- Closes one end of a pool robot's sheet-metal hull and carries that side's drive. Datum: mid-length y = 0, pool floor z = 0.
- Hull trough: inside y ±108.8, floor at z 20.2, deck underside at z 178.1. The sheets are held by 4.8 mm tapping screws into this part's edges, at z 58 and 150 on both ends and y ±94 on top.
- Drive, from inside: 100 mm flange and 44 mm nose at y 0, z 84; four M5 screws on a 45 mm radius, at 45°.
- Belt idler, outside: stud with a 14 mm spigot, 5.8 mm long, at y 60, z 95.6, adjustable 12 mm vertically. Its M5 screw passes through a slotted 14 × 39.6 × 4.76 steel plate with 4.3 mm corners on the inside, into a 14 × 28 × 4.76 nut plate behind it, which this part keeps from turning.
- Track shoe, outside: two screws at y ±28, z 34.6.
- Four 8 mm press-in inserts at y ±78 and ±100, z 34.
- Drive torque 8.5 N m peak, on a pulley of 24.2 mm pitch radius whose belt runs 30 mm outside this part; chlorinated water.
- 240 a year.

Everything here is holes in a flat panel standing in chlorinated water, so I rout it from HDPE plate, inner face up, and drill the edges afterwards.

The edge screws set the thickness. In 12.7 mm plate, a 3.6 mm pilot hole 20 mm deep keeps 4.5 mm of plastic on each side. The outline fills the trough at 217.6 × 157.9 mm, with 3 mm corners that clear the sheet's bends.

The drive's nose gets a 44.2 mm hole. Its peak torque, in turning the drive, puts only 8.5 / (4 × 0.045) = 47 N on each screw. The belt pulls harder, with 8.5 / 0.0242 = 351 N, 43 mm out from the flange. The nose passes that to the edge of its hole at 351 / (44 × 12.7) = 0.6 MPa. The tilt pulls on the two screws 82 mm from the flange's far edge, with 351 × 43 / (2 × 82) = 92 N each. HDPE carries both.

HDPE creeps, so the idler must not be clamped on it. A pocket 14.4 × 40 mm and 7 mm deep houses the slotted steel plate on the inside. Its last 7 - 0.1 - 4.76 = 2.1 mm hold the nut plate by its long sides against turning, and its length gives that plate 28 + 12 = 40 mm to travel in. A slot through the remaining 5.7 mm lets the stud's spigot reach the slotted plate, steel to steel, and slide 12 mm. The pocket's floor is cut to thickness from the machine bed, so variation in the plate doesn't change that fit.

CAD program (build123d, mm):

```python
"""Wall, drawn flat: x and y here are the robot's y and z; z = 0 is the inner face, and z runs outward."""

import math
from build123d import *

SHEET = 1.9
DECK_Z = 180
DECK_SCREW_Y = 94
AXLE_Z = 76
RIM_D = 109
TRACK_STRETCH = 0.5  # the track is this much smaller in radius than its wheels
CLEAT_D = 7
SHOE_H = 17
SHOE_SCREW_Y = 28
SHOE_Z = AXLE_Z - RIM_D / 2 + TRACK_STRETCH + CLEAT_D / 2 + 0.6
DRIVE_Z = 84
IDLER_AT = (60, 95.6)
IDLER_TRAVEL = 12
NUT_PLATE = (14, 28, 4.5)
NUT_POCKET = 7
SPACER_Y, SPACER_Z = (-100, -78, 78, 100), 34
WALL_T = 12.7
INSERT_D = 8
BELLY_T = 1.21
BELLY_Y = 110
BELLY_Z = 19
FLOOR_Z, HULL_TOP = BELLY_Z + BELLY_T, DECK_Z - SHEET
BELLY_SCREW_Z = (58, 150)
HEAD_SCREW_R = 45
NOSE_D = 44
CLEAR = {3: 3.4, 4: 4.5, 5: 5.5, 6: 6.6}
DOWN = (Align.CENTER, Align.CENTER, Align.MAX)


def polar(r, angle):
    return r * math.cos(math.radians(angle)), r * math.sin(math.radians(angle))


def ring_of(r, count, start=0):
    return [polar(r, start + 360 * k / count) for k in range(count)]


def facing(point, way):
    """A place whose z points that way."""
    return Location(Plane(point, z_dir=way))


def outline(*corners, plane=Plane.XY, ease=fillet):
    """A polygon; a corner's third number is its radius."""
    with BuildSketch() as sketch:
        with BuildLine():
            Polyline(*(c[:2] for c in corners), close=True)
        make_face()
        for x, y, size in (c for c in corners if len(c) > 2):
            ease(sketch.vertices().sort_by_distance((x, y, 0))[0], size)
    return plane * sketch.sketch


def pad(size, z=0, grow=0):
    """A rounded rectangle (length, width, radius) at height z."""
    with BuildSketch() as sketch:
        RectangleRounded(size[0] + 2 * grow, size[1] + 2 * grow, size[2] + grow)
    return Plane.XY.offset(z) * sketch.sketch


WALL_EDGE_HOLES = [*(((way * (BELLY_Y - BELLY_T), z), (way, 0)) for way in (1, -1) for z in BELLY_SCREW_Z), *(((way * DECK_SCREW_Y, HULL_TOP), (0, 1)) for way in (1, -1))]
HEAD_SCREWS = [(y, DRIVE_Z + z) for y, z in ring_of(HEAD_SCREW_R, 4, 45)]
SHOE_SCREWS = [(way * SHOE_SCREW_Y, SHOE_Z + SHOE_H / 2) for way in (-1, 1)]
WALL_HOLES = {CLEAR[5]: HEAD_SCREWS + SHOE_SCREWS, INSERT_D: [(y, SPACER_Z) for y in SPACER_Y]}
NUT_WAY = (NUT_PLATE[0] + 0.4, NUT_PLATE[1] + IDLER_TRAVEL, NUT_PLATE[2])
WALL_PILOT, WALL_PILOT_DEPTH = 3.6, 20

half = BELLY_Y - BELLY_T
with BuildPart() as wall:
    with BuildSketch():
        add(outline((-half, FLOOR_Z, 3), (half, FLOOR_Z, 3), (half, HULL_TOP, 3), (-half, HULL_TOP, 3)))
        with Locations((0, DRIVE_Z)):
            Circle(NOSE_D / 2 + 0.1, mode=Mode.SUBTRACT)
        for d, places in WALL_HOLES.items():
            with Locations(*places):
                Circle(d / 2, mode=Mode.SUBTRACT)
        with Locations(IDLER_AT):
            SlotCenterToCenter(IDLER_TRAVEL, NUT_WAY[0], rotation=90, mode=Mode.SUBTRACT)
    extrude(amount=WALL_T)
    extrude(Pos(*IDLER_AT) * pad(NUT_WAY), NUT_POCKET, mode=Mode.SUBTRACT)
    with Locations(*(facing((*at, WALL_T / 2), (*way, 0)) for at, way in WALL_EDGE_HOLES)):
        Cylinder(WALL_PILOT / 2, WALL_PILOT_DEPTH, align=DOWN, mode=Mode.SUBTRACT)

result = wall.part
```
